- Rides up and down an upright cam in a zoom microscope and moves a left and a right lens carrier together.
- Datum: the cam's axis. The cam is 15.96 mm across, with a track 2 mm deep.
- A 3 mm steel pin, 8 mm long, must be held in front of the cam, its tip 6.3 mm from the axis.
- Each carrier has a 3 mm pin pointing back, from 7.5 to 1.5 mm in front of the axis. Over the travel these pins move between 11.4 and 19.0 mm to each side.
- The carriers' round backs reach to 5.9 mm in front of the axis.
- The housing wall is 12.5 mm behind the axis; the floor comes within 6.9 mm of the yoke's mid-height.
- Load: up to 2.6 N along the cam. It must not turn with the cam.
- 4,000 a year.

The carriers spread as they rise, so the yoke must lift them yet let them slide sideways. A crossbar 46 mm wide has a slot 3.2 mm high on each side, open at the end. The 3 mm pins stay inside it over their whole range.

A ring round the cam guides the yoke. It is 10 mm high, bored 16 mm, with a 2.6 mm wall that clears the housing. The load and the cam pin both act in front of the axis, a few millimetres apart, so 2.6 N tilts the ring very little.

The crossbar's front face lies 5.6 mm from the axis, 0.3 mm behind the carriers. They stop it from turning, and no separate guide is needed.

Zinc die casting gives ring, bar and pin boss in one shot, drafted both ways from mid-height. Bore, slots and the 2.98 mm press hole for the pin are then machined.

The part in build123d (millimetres):

```python
"""Yoke."""

from functools import cache
from build123d import *

SIDES = (1, -1)  # right, left
UP = (0, 0, 1)
FRONT = (0, -1, 0)
HANG = (Align.CENTER, Align.CENTER, Align.MAX)
CUT = Mode.SUBTRACT
TIGHT = 0.02


def at(x, y, z, out=UP):
    """A place on a face that looks toward out."""
    return Plane((x, y, z), z_dir=out).location


CAM_D = 16
FOLLOWER_D = 3
YOKE_H = 10
YOKE_W = 46
YOKE_SLOT = (11, 3.2)


def bore(places, d, depth, lead=1):
    with Locations(*[p * Pos(0, 0, lead) for p in places]):
        Cylinder(d / 2, depth + lead, align=HANG, mode=CUT)


@cache
def yoke_casting():
    with BuildPart() as casting:
        with BuildSketch() as plan:
            Circle(10.6)
            with Locations((0, -3.6)):
                Rectangle(YOKE_W, 4)
            with Locations((0, -11)):
                Rectangle(6.5, 7)
            Circle(CAM_D / 2 - 0.4, mode=CUT)
        for s in SIDES:
            extrude(plan.sketch, s * YOKE_H / 2, taper=1.5)
    return casting.part


with BuildPart() as yoke:
    add(yoke_casting())
    bore([at(0, 0, YOKE_H / 2)], CAM_D, YOKE_H)
    bore([at(0, -15, 0, FRONT)], FOLLOWER_D - TIGHT, 9)
    with BuildSketch(Plane.XZ.offset(1)):
        with Locations(*[(s * (YOKE_SLOT[0] + 10), 0) for s in SIDES]):
            SlotCenterToCenter(20, YOKE_SLOT[1])
    extrude(amount=6, mode=CUT)

result = yoke.part
```
